Behind the pump head of a dispenser, a visible panel fills a 180.2 x 161.2 opening with 5.6 corners in a shell 2.8 thick, and should lie about flush with it. From the pump's axis, the opening's centre is 40 right and 3 down; a steady bracket behind has M4 threads on an 86 square; the head's 24 mm spigot goes through on the axis to be located in the bracket, and its two M4 screws pass at ±32, 13.5 down. A 4 mm arm slides up and down in a slot 101.5 right and 12.5 down, framed by an 18 x 92 trim with a 6 x 80 opening. The head is clamped against the panel and reacts 1.9 N m; make 300 a year, for a place that gets splashed.

The panel is seen, but it is also clamped between pump head and bracket, so it must be flat and metal. A 3 mm aluminium sheet fills the shell's 2.8 mm wall to within 0.2 mm. Laser cutting makes every opening at once; tumbling takes off the sharp edges before the blue powder coat.

At 179 x 160 with 5 mm corners it keeps a gap of 0.6 mm all round, so the shell never pushes on the pump. The hole on the axis is 25 mm, 1 mm over the spigot, which leaves locating to the bracket. The six screw holes are 4.5 mm.

The arm's slot is cut 7 x 81, half a millimetre larger all round than the trim's opening, so the trim hides the cut edge. The pump's torque is small here: 1.9 N m over screws 64 mm apart is 30 N at each.

CAD program (FreeCAD, mm):

```python
"""Blue panel.

x runs to the right, y to the rear from the panel's front face, z up; the pump's axis is at x = -149, z = 190.
"""

import FreeCAD as App
import Part
from FreeCAD import Vector

BACK = Vector(0, 1, 0)
CLEAR = {3: 3.4, 4: 4.5, 5: 5.5}


def square(across, along=None, x=0, y=0):
    """Four points on a rectangle about x, y."""
    return [(x + i * across / 2, y + j * (along or across) / 2) for j in (-1, 1) for i in (-1, 1)]


TOWER_X = -109
PUMP_X, PUMP_Z = -149, 190
PANEL = (179, 160)
PANEL_Z = 187
PANEL_T = 3
PANEL_R = 5
PANEL_SCREWS = square(86, x=PUMP_X, y=PUMP_Z)
RODS = [(-32, -13.5), (32, -13.5)]
SPIGOT_D = 24
SLOT_X = -47.5
SLOT_Z = 177.5
SLOT_L = 74
SLOT_W = 6


def rounds(points, way, d, length):
    """Cylinders that stand on the points and rise along way."""
    return [Part.makeCylinder(d / 2, length, Vector(*p), way) for p in points]


def at_y(points, y):
    return [(x, y, z) for x, z in points]


def rounded_plate(x, z, across, along, r):
    """A plate about x, z, as thick as the panel, with rounded corners."""
    plate = Part.makeBox(across, PANEL_T, along, Vector(x - across / 2, 0, z - along / 2))
    corners = [e for e in plate.Edges if e.BoundBox.YLength > PANEL_T / 2]
    return plate.makeFillet(r, corners)


ROD_SCREWS = [(PUMP_X + u, PUMP_Z + w) for u, w in RODS]

panel = rounded_plate(TOWER_X, PANEL_Z, *PANEL, PANEL_R)
panel = panel.cut(rounded_plate(SLOT_X, SLOT_Z, SLOT_W + 1, SLOT_L + SLOT_W + 1, 2))
panel = panel.cut(rounds(at_y(PANEL_SCREWS + ROD_SCREWS, 0), BACK, CLEAR[4], PANEL_T))
panel = panel.cut(rounds([(PUMP_X, 0, PUMP_Z)], BACK, SPIGOT_D + 1, PANEL_T))

result = panel
Part.show(result)
```
